The left rear arm of a folding drone carries a motor and a leg. Datum: x from the hinge along the arm, y toward the body, z up from the ground, in mm.

- Hinge: Ø2.95 pin; shim below at z 38.3, frame above at z 50.3; its edge runs askew and, with the arm folded, reaches x 12.3 at the arm's middle and 14.2 at the flank toward the body.
- Frame stops, 29.5° apart, z 46.3 to 50.3, 10.7 to 13.7 from the pin; the open one acts 4.4 beside a radius at 121° to the arm.
- On that radius, 8 out: detent wedge 3.6 × 6.4 with spring Ø4.2 × 7.6, pressing up with 24 N.
- Motor foot: Ø21 at (143, 6.4), z 52.8; M2 holes, Ø16 and Ø12 at 45°; leads 7.4 toward the hinge.
- Leg below, z 38.3: screws 8.4 either side of the motor's axis, seats z 41.1.
- Underside cover: screws x 26 and 112, seats z 41.1.
- Five wires leave beside the pin, body side.
- Loads: 20 N sideways at the motor; landing, 5 N up and 3 N sideways at the ground.
- 60,000 yearly.

The sideways push decides the root: 20 × 143 = 2.86 N m, held by a stop only 12.2 mm from the pin, which is 234 N. That calls for a stiff moulding, so I use nylon with 30% glass.

The knuckle is 11.7 mm high and bears on the pin over its whole height. A heel 8.8 mm wide reaches 14 mm out to the stops and houses the detent and its spring.

The beam is a channel 10.6 mm wide, open below so that one core forms it and the wires can be laid in. It stays low under the frame, then steps up and tapers from about 23 to 14 mm deep. Flanks of 0.9 mm keep it light, and eight diagonal braces under the roof resist the twist of a landing.

At the root the walls and roof grow to 2.4 mm, because a 5 mm arch for the wires weakens the inner wall. There the push gives about 22 MPa.

The model, in CadQuery:

```python
"""Rear arm left."""

import math
import cadquery as cq

WALL = 1.1
DRAFT = 1.0
CORE_DRAFT = 0.6
LEAD_IN = 0.3
GATE_SINK = 0.4  # a gate on a face that slides or fits lies this far below it, so that its scar stays clear
SCREW_D = 1.7
PILOT_D = 1.35
BOSS_D = 3.8
TOWER_Z = 50.3
KNUCKLE_R = 6.2
FRONT_Z1 = 37.8
SHIM_T = 0.5
REAR_Z1 = 50
REAR_Z0 = FRONT_Z1 + SHIM_T
REAR_ANGLE = 59
REAR_L = 143
REAR_OFFSET = 6.4
PIN_BORE = 3.05
CORING_D, CORING_R, CORING = 2, 3.7, (45, 135, 225, 315)  # holes that thin the knuckle
HEEL_W, HEEL_R, DETENT_R = 8.8, 14, 8
HEEL_ANGLE = 180 - REAR_ANGLE
DETENT_W = 4.4
DETENT_L = 6.4
DETENT_T = 1.6
DETENT_PLAY = 0.1
TOOTH_H = 1
DETENT_LIFT = 0.6
SPRING_D = 4.2
SPRING_WIRE = 0.7
SPRING_L = 7.6
PIP_H = 1.2
ROOT_T, ROOT_X, WIRE_NOTCH_X, WIRE_NOTCH_H = 2.4, (14, 20), (7.2, 11.6), 5
DETENT_Z = TOOTH_H - DETENT_LIFT
ARM_W = 10.6
REAR_STEP, REAR_STEP_SKEW, REAR_TOP_ROOT = 13.6, 23, 61.1
REAR_TOP_END, REAR_CANT, REAR_FACET_Y, REAR_BLEND = 52.3, 20, 2.6, (9, 6.2)
REAR_SLOPE = (REAR_TOP_ROOT - REAR_TOP_END) / (REAR_L - REAR_STEP)
POD_R, POD_DRAFT, POD_WELL = 11.9, 2.5, 4.7
POD_FLOOR = 1.6
REAR_SEAT_Z = 52.8
REAR_COVER_SCREWS = (26, 112)
CUP_H = 2.8
LEG_SCREW_Y = 8.4
BRACES = (30, 108, 8)
BRACE_T = 0.85
BRACE_H = 7
FLANK_T = 0.9  # the walls between which they stand
BASE_D = 21
FOOT_HOLES, LEAD_HOLE_D, LEAD_HOLE_R = (16, 12), 4.1, 7.4


def tan(angle):
    return math.tan(math.radians(angle))


def polar(r, angle):
    return r * math.cos(math.radians(angle)), r * math.sin(math.radians(angle))


def turn(body, angle):
    """Turn a body about the hinge's axis."""
    return body.rotate((0, 0, 0), (0, 0, 1), angle)


def prism(corners, z0, z1, lean=DRAFT, grow=0, at=None):
    """A drafted extrusion of an anticlockwise outline of corners (x, y), moved out by grow. Its sides lean in toward z1,
    counted from the height at."""
    at, way = z0 if at is None else at, math.copysign(1, z1 - z0)
    points = [cq.Vector(x, y, 0) for x, y in corners]
    normals = [(b - a).normalized().cross(cq.Vector(0, 0, 1)) for a, b in zip(points, points[1:] + points[:1])]

    def outline(z):
        out = grow - tan(lean) * (z - at) * way
        return [p + (m + n) * (out / (1 + m.dot(n))) + cq.Vector(0, 0, z)
                for p, m, n in zip(points, normals[-1:] + normals[:-1], normals)]

    low, high = outline(z0), outline(z1)
    loops = [low, high, *[[low[k - 1], low[k], high[k], high[k - 1]] for k in range(len(points))]]
    faces = [cq.Face.makeFromWires(cq.Wire.makePolygon(loop, close=True)) for loop in loops]
    return cq.Workplane(obj=cq.Solid.makeSolid(cq.Shell.makeShell(faces)))


def bar(x0, x1, y0, y1, z0, z1, lean=CORE_DRAFT, r=0, grow=0, at=None):
    """A drafted rib, pad or pocket on a rectangle."""
    x0, x1, y0, y1 = min(x0, x1), max(x0, x1), min(y0, y1), max(y0, y1)
    body = prism([(x0, y0), (x1, y0), (x1, y1), (x0, y1)], z0, z1, lean, grow, at)
    return body.edges("not #Z").fillet(r + grow) if r else body


def post(x, y, d, z0, z1, lean=CORE_DRAFT):
    """A drafted boss or core pin, d across at z0, that narrows toward z1."""
    end_r = d / 2 - tan(lean) * abs(z1 - z0)
    return (
        cq.Workplane(cq.Plane((x, y, 0), (0.6, 0.8, 0), (0.8, -0.6, 0)))
        .polyline([(0, z0), (d / 2, z0), (end_r, z1), (0, z1)])
        .close()
        .revolve(360, (0, 0), (0, 1))
    )


def pilot(x, y, z0, z1):
    """The cored hole of a boss, with its lead-in at z0."""
    return post(x, y, PILOT_D, z0, z1).union(post(x, y, SCREW_D + 0.1, z0, z0 + math.copysign(0.3, z1 - z0), 45))


def pin_bore(x, y, z0, z1):
    """The bore for a hinge pin, which enters at z0."""
    return post(x, y, PIN_BORE, z0, z1, 0).union(post(x, y, PIN_BORE + 2 * LEAD_IN, z0, z0 + LEAD_IN + 0.1, 45))


def pod(x, y, seat, z0, inset=0.0):
    """A motor pod's outside, or the room under its floor."""
    top, depth = seat + POD_WELL, POD_WELL + POD_FLOOR if inset else 0
    return post(x, y, 2 * (POD_R - inset + depth * tan(POD_DRAFT)), top - depth, z0, -POD_DRAFT)


def pod_radius(seat, z):
    return POD_R + (seat + POD_WELL - z) * tan(POD_DRAFT)


def pod_cuts(x, y, seat):
    """The motor's well, the slots for its M2 screws at 12 to 16 mm, and the ways for its shaft and leads."""
    z0, (far, near) = seat - POD_FLOOR - 0.2, FOOT_HOLES
    slot = bar(near / 2 - 1.15, far / 2 + 1.15, -1.15, 1.15, seat + 1, z0, 0, 1.1)
    return [
        post(x, y, BASE_D + 0.3, seat, seat + POD_WELL + 1, -DRAFT),
        post(x, y, 5.6, seat + 1, z0, 0),
        post(x - LEAD_HOLE_R, y, LEAD_HOLE_D + 0.4, seat + 1, z0, 0),
        *[turn(slot, 45 + 90 * k).translate((x, y, 0)) for k in range(4)],
    ]


def pod_bosses(x, y, seat, z0):
    """The two bosses for a leg's screws, each ribbed to the pod's wall."""
    top, wall, bosses = seat - POD_FLOOR + 0.5, pod_radius(seat, z0) - 0.9, []
    for side in (1, -1):
        rib = bar(x - 0.7, x + 0.7, y + side * LEG_SCREW_Y, y + side * wall, z0 + 0.5, top, -CORE_DRAFT)
        bosses += [post(x, y + side * LEG_SCREW_Y, BOSS_D, z0, top, -CORE_DRAFT),
                   rib.intersect(pod(x, y, seat, z0 - 1, WALL / 2))]
    return bosses


def spring_pip(x, z0, z1):
    """A pip that a spring's end coil grips, so that spring and detent stay in the arm until it is fitted."""
    return post(x, 0, SPRING_D - 2 * SPRING_WIRE + 0.03, z0, z1, 2)


def knuckle_cuts(z0, z1):
    """The pin's bore, the detent's pocket and the coring, both from the side on which the detent presses."""
    floor, w = TOWER_Z - (DETENT_Z + DETENT_T + SPRING_L), DETENT_W / 2 - GATE_SINK
    pocket = (
        bar(DETENT_R - w, DETENT_R + w, -DETENT_L / 2, DETENT_L / 2, TOWER_Z, floor,
            r=0.3, grow=DETENT_PLAY, at=TOWER_Z - DETENT_Z)
        .union(post(DETENT_R, 0, DETENT_W + 2 * DETENT_PLAY, TOWER_Z, floor))  # rounded out for the spring and the detent's gate
        .cut(spring_pip(DETENT_R, floor, floor + PIP_H))
    )
    return [pin_bore(0, 0, z0, z1 + 0.1), turn(pocket, HEEL_ANGLE),
            *[post(*polar(CORING_R, angle), CORING_D, TOWER_Z, floor) for angle in CORING]]


def heel(z0, z1, r):
    """The knuckle's heel."""
    return turn(bar(0, HEEL_R, -HEEL_W / 2, HEEL_W / 2, z0, z1, r=r), HEEL_ANGLE)


def rear_wire_way():
    """A low arch in the inner wall beside the knuckle."""
    (x0, x1), top = WIRE_NOTCH_X, REAR_Z0 + WIRE_NOTCH_H
    return (
        cq.Workplane("XZ", origin=(0, 1, 0))
        .polyline([(x0 - 0.2, REAR_Z0 - 1), (x1 + 0.2, REAR_Z0 - 1), (x1, top), (x0, top)])
        .close()
        .extrude(1 - ARM_W)
        .edges("|Y and >Z")
        .fillet(1.8)
    )


def braces(y, edge):
    """An arm's braces about its middle y, before they are trimmed to its channel; edge gives their lower edge at each x."""
    (x0, x1, count), width = BRACES, ARM_W - 2 * FLANK_T
    pitch = (x1 - x0) / count
    half, angle = math.hypot(pitch, width) / 2 + 1, math.degrees(math.atan2(width, pitch))
    bars = []
    for k in range(count):
        x = x0 + (k + 0.5) * pitch
        brace = bar(-half, half, -BRACE_T / 2, BRACE_T / 2, edge(x), REAR_TOP_ROOT, -CORE_DRAFT)
        bars.append(turn(brace, angle * (-1) ** k).translate((x, y, 0)))
    return bars


def room_above(z, normal):
    """The room over a sloping plane that passes through height z at the beam's step."""
    return cq.Workplane(cq.Plane(origin=(REAR_STEP, 0, z), normal=normal)).rect(400, 400).extrude(40)


def rear_beam(inset=0.0, z0=REAR_Z0):
    """The rear arm's beam, low at its root and canted on top, or the channel inside it."""
    half = ARM_W / 2 - inset * FLANK_T / WALL
    facet = REAR_TOP_ROOT + REAR_FACET_Y * tan(REAR_CANT) - inset  # a level strip along the inner edge
    step = [(-10, -8), (REAR_STEP - 8 * tan(REAR_STEP_SKEW), -8), (REAR_STEP + 8 * tan(REAR_STEP_SKEW), 8), (-10, 8)]
    beam = (
        bar(KNUCKLE_R - 0.4 if inset else 0, REAR_L - 2 * inset - 1, -half, half, z0, 70, DRAFT, at=REAR_Z0)
        .cut(room_above(REAR_TOP_ROOT - 1.05 * inset, (REAR_SLOPE, -tan(REAR_CANT), 1)))
        .cut(room_above(facet, (REAR_SLOPE, 0, 1)))
        .cut(prism(step, REAR_Z1 - ROOT_T * inset / WALL, 72, -DRAFT, inset))
    )
    if inset:
        return beam
    return (
        beam.edges()
        .filter(lambda e: e.Length() > 100 and e.Center().z > REAR_Z1 and abs(e.Center().y) > REAR_FACET_Y + 1)
        .fillet(0.7)
    )


def rear_blend():
    """The concave sweep from the beam's top up to the pod's rim."""
    (reach, drop), half = REAR_BLEND, ARM_W / 2 - 0.02
    r, top = POD_R - 0.3, REAR_SEAT_Z + POD_WELL - 0.3
    return (
        cq.Workplane("XZ", origin=(REAR_L, REAR_OFFSET, 0))
        .moveTo(r, top)
        .threePointArc((r + 0.36 * reach, top - 0.66 * drop), (r + reach, top - drop))
        .lineTo(r + reach, top - drop - 3)
        .lineTo(r, top - drop - 3)
        .close()
        .revolve(360, (0, 0), (0, 1))
        .intersect(bar(REAR_L - 30, REAR_L - 1, -half, half, REAR_Z0, 70, DRAFT))
    )


arm = (
    rear_beam()
    .union(rear_blend())
    .union(pod(REAR_L, REAR_OFFSET, REAR_SEAT_Z, REAR_Z0))
    .union(post(0, 0, 2 * KNUCKLE_R, REAR_Z0, REAR_Z1))
)
well = post(REAR_L, REAR_OFFSET, 2 * POD_R + 0.6, REAR_SEAT_Z - POD_FLOOR, 70, 0)
arm = arm.cut(rear_beam(WALL, REAR_Z0 - 1).cut(well)).cut(pod(REAR_L, REAR_OFFSET, REAR_SEAT_Z, REAR_Z0 - 1, WALL))

# Thick walls where the beam is low
channel = rear_beam(WALL / 2)
y, out = ARM_W / 2 - ROOT_T, ARM_W / 2 - FLANK_T + 0.1
outline = [(KNUCKLE_R - 2, y), (ROOT_X[0], y), (ROOT_X[1], out), (ROOT_X[1], ARM_W), (KNUCKLE_R - 2, ARM_W)]
wall = prism(outline, REAR_Z0, 70, -DRAFT)
for solid in (wall, wall.mirror("XZ")):
    arm = arm.union(solid.intersect(channel))

for brace in braces(0, lambda x: REAR_TOP_ROOT - REAR_SLOPE * (x - REAR_STEP) - WALL - BRACE_H):
    arm = arm.union(brace.intersect(channel))
arm = arm.cut(rear_wire_way()).union(heel(REAR_Z0, REAR_Z1, 0.5))

for x in REAR_COVER_SCREWS:
    arm = arm.union(post(x, 0, BOSS_D - 0.3, REAR_Z0 + CUP_H, 66, -CORE_DRAFT).intersect(channel))
for boss in pod_bosses(REAR_L, REAR_OFFSET, REAR_SEAT_Z, REAR_Z0 + CUP_H):
    arm = arm.union(boss)

for tool in knuckle_cuts(REAR_Z0, REAR_Z1) + pod_cuts(REAR_L, REAR_OFFSET, REAR_SEAT_Z):
    arm = arm.cut(tool)
for x in REAR_COVER_SCREWS:
    arm = arm.cut(pilot(x, 0, REAR_Z0 + CUP_H, REAR_Z0 + CUP_H + 9))
for side in (1, -1):
    arm = arm.cut(pilot(REAR_L, REAR_OFFSET + side * LEG_SCREW_Y, REAR_Z0 + CUP_H, REAR_Z0 + CUP_H + 9))

result = arm
```
